The hock of an artificial hind paw for a 5 kg animal needs one elastic element that gives about 8 degrees at 1.05 N m, up to three times a second in wet and dirt, and turns the paw back; stops take over at 15 degrees. It passes through a tongue 8.5 mm thick between two cheeks with holes 5.2 mm long, with a 0.15 mm gap on each side of the tongue, and caps close the way 9.7 mm from the middle. All the holes share one profile of eight lobes, 12.4 mm over the tips, 10.4 mm at the roots and 1.15 mm in tip radius, and open in round 12.8 mm mouths; 50 are needed a year.

About 0.13 N m a degree is wanted from a piece that is also the pivot, so it is a solid elastomer rod: TPU 98A, milled to its lobes and then turned.

The twist is gathered in two half-round waists, 3 mm long and 10.2 mm across, one centred on each gap. With a 4 mm bore and an assumed shear modulus of 19 MPa, two plain necks of that size give 2 × 19 × 1,037 / 3 = 13,100 N mm/rad, or 0.23 N m a degree. The lobes yield in series, and the estimate for the whole is 0.14, to be measured on each core. Skimming the waists softens one that is too stiff.

The waists also keep the lobes away from the gaps, where edges could pinch them.

The profile is 0.05 mm a side larger than the holes, which removes backlash, and the bore lets the lobes give instead of bursting the rings. At 18.8 mm long it has 0.3 mm of play at each cap. Chamfers of 0.6 mm lead it in.

The part in CadQuery (millimetres):

```python
"""Core. Along Z, about its middle."""

import math
import cadquery as cq

SIDE_GAP = 0.15  # between the tongue's running faces and the cheeks, which keep the paw from rocking sideways
LOBES = 8
LOBE_TIP_D, LOBE_ROOT_D, LOBE_TIP_R = 12.4, 10.4, 1.15  # of the holes
CORE_GRIP, CORE_END_PLAY = 0.05, 0.3  # a side; the grip leaves the hock no backlash
CORE_BORE_D, CORE_CHAMFER = 4, 0.6  # the bore lets the lobes give, so that their grip doesn't burst the rings
CORES = {  # the animal's kg: Shore hardness, waist; each gives way by about 8 degrees in running
    2: ("98A", 7.6), 3: ("98A", 8.6), 4: ("98A", 9.4), 5: ("98A", 10.2),
    6: ("60D", 9.4), 7: ("60D", 9.9), 8: ("60D", 10.2),
}
ANIMAL_KG = 5  # the most that the tongue and cheeks round this core are sized for; a heavier animal's paw has a wider tongue, and cheeks further apart
CORE_SHORE, WAIST_D = CORES[ANIMAL_KG]
WAIST_L = 3  # a half-round groove
CAP_SEAT_Y = 9.6
GLUE_GAP = 0.1
TONGUE_T = 8.5
CAP_Y = CAP_SEAT_Y + GLUE_GAP
CORE_L = 2 * (CAP_Y - CORE_END_PLAY)
WAIST_AT = (TONGUE_T + SIDE_GAP) / 2


def polar(radius, degrees):
    return radius * math.cos(math.radians(degrees)), radius * math.sin(math.radians(degrees))


def lobed_outline(grow=0.0):
    """Eight round lobes with round valleys between them; grow offsets the outline."""
    half, tip_centre, root = 180 / LOBES, LOBE_TIP_D / 2 - LOBE_TIP_R, LOBE_ROOT_D / 2
    x, y = polar(tip_centre, half)
    valley_r = ((root - x) ** 2 + y ** 2 - LOBE_TIP_R ** 2) / (2 * (LOBE_TIP_R - root + x))
    tip, valley = cq.Vector(tip_centre, 0), cq.Vector(*polar(root + valley_r, half))
    flank = tip + (valley - tip).normalized() * (LOBE_TIP_R + grow)
    flank_r, flank_angle = flank.Length, math.degrees(math.atan2(flank.y, flank.x))
    outline = cq.Workplane("XY").moveTo(*polar(flank_r, -flank_angle))
    for k in range(LOBES):
        at = 2 * half * k
        outline = (
            outline
            .threePointArc(polar(LOBE_TIP_D / 2 + grow, at), polar(flank_r, at + flank_angle))
            .threePointArc(polar(root + grow, at + half), polar(flank_r, at + 2 * half - flank_angle))
        )
    return outline.close()


half, tip = CORE_L / 2, LOBE_TIP_D / 2 + CORE_GRIP

# Waist and lead-in, alike at both ends
waist = (
    cq.Workplane("XZ")
    .center(0, 0)
    .pushPoints([((WAIST_D + LOBE_TIP_D) / 2, WAIST_AT)])
    .slot2D(LOBE_TIP_D, WAIST_L)
    .revolve(360, (0, 0, 0), (0, 1, 0))
)
lead_in = (
    cq.Workplane("XZ")
    .polyline([
        (tip - CORE_CHAMFER, half),
        (tip + CORE_CHAMFER, half - 2 * CORE_CHAMFER),
        (tip + CORE_CHAMFER, half),
    ])
    .close()
    .revolve(360, (0, 0, 0), (0, 1, 0))
)

result = (
    lobed_outline(CORE_GRIP)
    .extrude(half, both=True)
    .cut(waist)
    .cut(waist.mirror("XY"))
    .cut(lead_in)
    .cut(lead_in.mirror("XY"))
    .faces(">Z")
    .workplane(origin=(0, 0, 0))
    .hole(CORE_BORE_D)
)
```
